A belt drive sits behind the rear face of a machine arm, under a sheet guard. The large pulley reaches past the arm's side, so the guard is open toward the front there. Close that gap.

Zero is the screw shaft's axis, 37 mm out from the arm's side face. The gap is 105 mm wide, measured from that side face, and runs from 90 mm below the axis to 300 above. The shaft is 15 mm thick where it leaves the arm's rear plane, and the pulley starts 14 mm behind that plane. In front of the plane, the shaft's 20 mm journal ends at 2 mm, a 32 mm lock nut that turns with it at 3 mm, and the bearing housing's fixed cap, 60 mm square, at 9.6 mm. On the arm's side a bearing housing fills 45 mm above and below the axis, and a rail pad lies below it. The arm has M6 threads 25 mm in front of its rear edge, 100 and 260 mm above the axis. The part must go on with the shaft already in place. It carries no load, but keeps out fingers and wood dust. 250 a year.

With the shaft already fitted, a closed hole is no use. The part has to slide on sideways, so its shaft opening is a slot, open toward the arm. A slot 20 mm wide would leave 2.5 mm above and below the shaft where it is 15 mm thick. But the wall's front face stands only 0.1 mm behind the 20 mm journal and 1.1 mm behind the lock nut, and an error of 1° in the bend moves it 0.9 mm at the nut's outer edge, to which the play in the screw holes adds 0.3 mm: it could rub on both. So the slot is 36 mm wide and ends 18 mm beyond the axis, which leaves 2 mm round the nut. Fingers still don't get to the belt drive. The bearing cap leaves them less than 8 mm in front of the wall, and a fingertip reaches no more than 20 mm into such a gap (ISO 13857). The way to the pulley is 28 mm: 12 mm from the cap's edge to the slot, and 16 mm on through the wall.

A 1.9 mm DC01 sheet is enough for a cover without load. It is one angle: a wall 105 mm wide and 390 mm high, flush with the arm's rear face, and a 40 mm flange against the arm's side with two M6 holes. The wall leaves the full 14 mm to the pulley.

The flange exists only from 60 mm above the axis upward. Lower down it would hit the bearing housing, which it now clears by 15 mm, and the rail pad. There the wall also stops 6 mm short of the arm's side. This slit, 150 mm long, and the open slot would let wood dust through to the belt, so a felt patch 3 mm thick, 75 mm wide and 158 mm high is glued over both on the wall's rear face before fitting. It starts 2 mm above the wall's foot, because the guard's floor, 1.9 mm thick, lies behind the foot and closes the slit there. The patch reaches 10 mm over the arm's rear face and 10 mm above the slit, and leaves 11 mm to the pulley. It has a 15 mm hole for the shaft and a plain slit from there to its edge on the arm, which closes again behind the shaft.

Laser cutting makes the slot and notch together with the outline; one bend finishes the sheet, and the felt is glued on last.

CAD program (CadQuery, mm):

```python
"""Belt guard back.

x runs to the rear, y out from the arm's side face, z up. The screw shaft's axis, the brief's zero,
lies at y = 37, z = 1260; the arm's rear plane is x = 1200.
"""

import cadquery as cq

SHEET = 1.9
SHEET_R = 2
M6_CLEARANCE = 6.6
BEDDING = 3
ARM_XS = (-770, 1200)
SCREW_RISE = 34
Y_SCREW_AT = (1156, 1260)
Y_SCREW_Y = BEDDING + SCREW_RISE

BELT_GUARD_ZS = (1195, 1560)
BELT_BACK_SCREWS = [(ARM_XS[1] - 25, z) for z in (1360, 1520)]

BELT_GUARD_YS = (-285, 105)
BELT_GUARD_FOOT = BELT_GUARD_ZS[0] - 25

x, xs = ARM_XS[1], (ARM_XS[1] - 40, ARM_XS[1])

# The bent sheet
p = (
    cq.Workplane("XY", origin=(0, 0, BELT_GUARD_FOOT))
    .polyline([
        (x, BELT_GUARD_YS[1]),
        (x, 0),
        (xs[0], 0),
        (xs[0], SHEET),
        (x - SHEET, SHEET),
        (x - SHEET, BELT_GUARD_YS[1]),
    ])
    .close()
    .extrude(BELT_GUARD_ZS[1] - BELT_GUARD_FOOT)
)
p = p.edges("|Z and >X and <Y").fillet(SHEET_R + SHEET)
middle = (BELT_GUARD_FOOT + BELT_GUARD_ZS[1]) / 2
p = (
    p.edges("|Z")
    .edges(cq.selectors.NearestToPointSelector((x - SHEET, SHEET, middle)))
    .fillet(SHEET_R)
)

# The side flange and the bend end above the screw shaft
p = p.cut(
    cq.Workplane("XY", origin=(xs[0], 0, BELT_GUARD_FOOT))
    .box(xs[1] - xs[0], 6, Y_SCREW_AT[1] + 60 - BELT_GUARD_FOOT, centered=False)
)

# 2 clear of the turning lock nut
p = p.cut(
    cq.Workplane("XY", origin=(xs[0], -10, Y_SCREW_AT[1] - 18))
    .box(xs[1] - xs[0], Y_SCREW_Y + 18 + 10, 2 * 18, centered=False)
    .edges("|X")
    .fillet(8)
)
# A felt patch, 3 x 75 x 158, is glued over both cuts on the rear face, from 2 above the foot

# Clearance holes
p = p.cut(
    cq.Workplane("XZ", origin=(0, SHEET, 0))
    .pushPoints(BELT_BACK_SCREWS)
    .circle(M6_CLEARANCE / 2)
    .extrude(10)
)

result = p
```
